When a ball-guided carriage is off its rail, the loaded balls would drop out of its open side grooves. Something must hold them in, and still let a fitter snap each ball in from the side.

Take distances from the carriage's centre. The 6 mm balls run in a straight row, their centres 30 mm out. On the rail, the only free space beyond them is a slot at the root of the rail's groove: 1.5 mm high, level with the balls' centres, and reaching 34.5 mm out. Nothing may rub in it. Plastic caps end the carriage 48 mm to either side along the row. Rubber wipers, 0.9 mm thick as fitted, lie on the caps, and steel plates cover the wipers, with outer faces at 50.1. Caps, wipers and plates can be notched or drilled to suit. Each axis has two rows, so 800 pieces a year.

Only something thin and springy fits the slot, so it is a 0.8 mm wire of 304 stainless, drawn spring-hard and bent to shape.

The long leg runs 33.65 mm out. That leaves 0.25 mm to the balls, 0.45 to the slot's bottom and 0.35 above and below, so on the rail it touches nothing. Off the rail it stands in front of each ball's middle. The leg is free for about 93 mm between its bends, long enough to spring aside when a ball is pushed in. To let a ball past its middle, it must give 3.4 mm. That stresses it to about 360 MPa if its ends can turn, and 720 if they can't. Soft 304 yields at little over 200 and would stay bent, so the wire must be ordered spring-hard.

At each end the wire turns inward across the cap's outer face, then outward again at 25.5 mm, through the wiper and the plate, and flush with the plate. These double bends stop it from sliding or rolling over, with no screw. All bends have a 1.2 mm radius at the wire's centre.

The part in OpenSCAD (millimetres):

```openscad
// Ball retainer.

$fn = 96;

RACE_Y = 30;
BLOCK_L = 74;
CAP_T = 11;
// ball retainer
WIRE_D = 0.8;
WIRE_BEND_R = 1.2;
WIRE_OUT = 3.65;
WIRE_HOOK_Y = 25.5;
WIRE_NOTCH = 1;
WIPER_FITTED = 0.9;
BACKING_T = 1.2;
CAP_FACE = BLOCK_L / 2 + CAP_T;
CARRIAGE_END = CAP_FACE + WIPER_FITTED + BACKING_T;

// A whole path from its right half. Each station is [x, y, angle of the left-hand normal].
function both_sides(half) = concat(
    half,
    [for (i = [len(half) - 1 : -1 : 0]) [-half[i][0], half[i][1], 180 - half[i][2]]]
);

// Stations of the retainer wire, in the plane of the balls: along the loaded row,
// into both caps' notches, and out through the wipers.
function retainer_path() =
    let (
        leg = CAP_FACE - WIRE_NOTCH / 2,
        top = RACE_Y + WIRE_OUT,
        r = WIRE_BEND_R,
        step = 360 / $fn,
        n = $fn / 4
    )
    both_sides(concat(
        [[CARRIAGE_END, WIRE_HOOK_Y, 270]],
        // bend from the hook into the leg
        [for (i = [0 : n]) let (a = 270 - i * step)
            [leg + r + r * cos(a), WIRE_HOOK_Y + r + r * sin(a), a]],
        // bend from the leg into the long run
        [for (i = [0 : n]) let (a = 180 + i * step)
            [leg - r - r * cos(a), top - r - r * sin(a), a]]
    ));

// Round wire of diameter d along the stations of a flat path.
module wire(path, d) {
    n = $fn;
    last = len(path) - 1;

    points = [
        for (s = path, j = [0 : n - 1])
            let (t = 360 * j / n, u = d / 2 * cos(t))
            [s[0] + u * cos(s[2]), s[1] + u * sin(s[2]), d / 2 * sin(t)]
    ];
    sides = [
        for (i = [0 : last - 1], j = [0 : n - 1])
            let (k = (j + 1) % n)
            [i * n + j, (i + 1) * n + j, (i + 1) * n + k, i * n + k]
    ];
    ends = [
        [for (j = [0 : n - 1]) j],
        [for (j = [n - 1 : -1 : 0]) last * n + j]
    ];

    polyhedron(points = points, faces = concat(sides, ends), convexity = 4);
}

wire(retainer_path(), WIRE_D);
```
